Design the pivot that joins a small swinging latch to the side wall of a steel bracket.

- Stack, from outside in: wall 1.5 mm with a 5.3 mm hole; wave washer, 5.3 mm bore, 1 mm high when free and 0.5 mm thick; latch 1.5 mm with a 4.1 mm hole.
- The latch must turn through 124° with a steady light drag, and stay where it is left.
- Load across the pivot: up to 130 N.
- Outside the wall, a moving handle flange passes 6.9 mm from the axis.
- Fitted from outside before the bracket joins the product, with room for a tool inside the channel.
- The outside shows. Dry indoor use.
- 200,000 a year.

The drag depends on one length, so a shoulder sets it and not the press operator. The 5 mm shoulder is 2.25 mm long: 1.5 mm of wall plus 0.75 mm for the wave washer, which is squeezed 0.25 mm from its free height. The latch is clamped against the shoulder's end, and the rivet turns with it in the wall.

Closing a solid 4 mm tail could swell the shoulder and seize it in its hole. The tail is therefore hollow, 2.8 mm inside, which leaves 6.4 mm² of metal to roll over where a solid one has 12.6. The hollow reaches 0.2 mm into the latch's thickness, with a conical end 0.6 mm deeper. Rolled over, the tail is 6 mm across and 0.8 mm high.

The head is a dome 8.5 mm across, clear of the passing flange. Soft C10C wire suits both cold heading and rolling over, and zinc plating protects it.

The model, in FreeCAD:

```python
"""Latch rivet. As set: the shoulder turns in the bracket's wall and the wave washer, the hollow tail is rolled over the latch."""

import math

import FreeCAD as App
import Part
from FreeCAD import Vector

PIN_D = 5
PIN_HEAD_D = 8.5
PIN_HEAD_H = 2
BRACKET_T = 1.5
LATCH_T = 1.5
TENON_D = 4
CLINCH_D = 6
CLINCH_H = 0.8
CLINCH_R = 0.6
HOLLOW_D, HOLLOW_DEPTH, HOLLOW_CONE = 2.8, 0.2, 0.6  # the tail is hollow into the latch, so that it rolls over without swelling the shoulder
WASHER_GAP = 0.75
SHOULDER_L = BRACKET_T + WASHER_GAP
TENON_END = -SHOULDER_L - LATCH_T


def edges_at(shape, z):
    """The edges that lie at height z."""
    return [e for e in shape.Edges if e.Vertexes and all(abs(v.Z - z) < 1e-5 for v in e.Vertexes)]


def headed(shank):
    """A dome head with its underside on z = 0, over a shank of (r, z) that runs down to the axis."""
    rim = (PIN_HEAD_D / 2, PIN_HEAD_H / 2)
    rise = PIN_HEAD_H - rim[1]
    dome_r = (rim[0] ** 2 + rise**2) / (2 * rise)
    half = math.asin(rim[0] / dome_r) / 2
    crown = (dome_r * math.sin(half), PIN_HEAD_H - dome_r * (1 - math.cos(half)))
    top = (0, PIN_HEAD_H)
    dome = Part.Arc(*[Vector(r, 0, z) for r, z in (top, crown, rim)]).toShape()
    outline = [rim, (PIN_HEAD_D / 2, 0), (PIN_D / 2, 0), *shank, top]
    sides = Part.makePolygon([Vector(r, 0, z) for r, z in outline])
    profile = Part.Face(Part.Wire([dome] + sides.Edges))
    body = profile.revolve(Vector(0, 0, 0), Vector(0, 0, 1), 360)
    return body.makeFillet(0.7, edges_at(body, rim[1]))


def shoulder_rivet(tail):
    """A semi-tubular shoulder rivet, with a tail of (r, z) from its tenon round to its hollow."""
    floor = TENON_END + HOLLOW_DEPTH
    return headed([(PIN_D / 2, -SHOULDER_L), (TENON_D / 2, -SHOULDER_L), *tail, (HOLLOW_D / 2, floor), (0, floor + HOLLOW_CONE)])


tip = TENON_END - CLINCH_H
rivet = shoulder_rivet([(TENON_D / 2, TENON_END), (CLINCH_D / 2, TENON_END), (CLINCH_D / 2, tip), (HOLLOW_D / 2, tip)])
result = rivet.makeFillet(CLINCH_R, edges_at(rivet, tip))
Part.show(result)
```
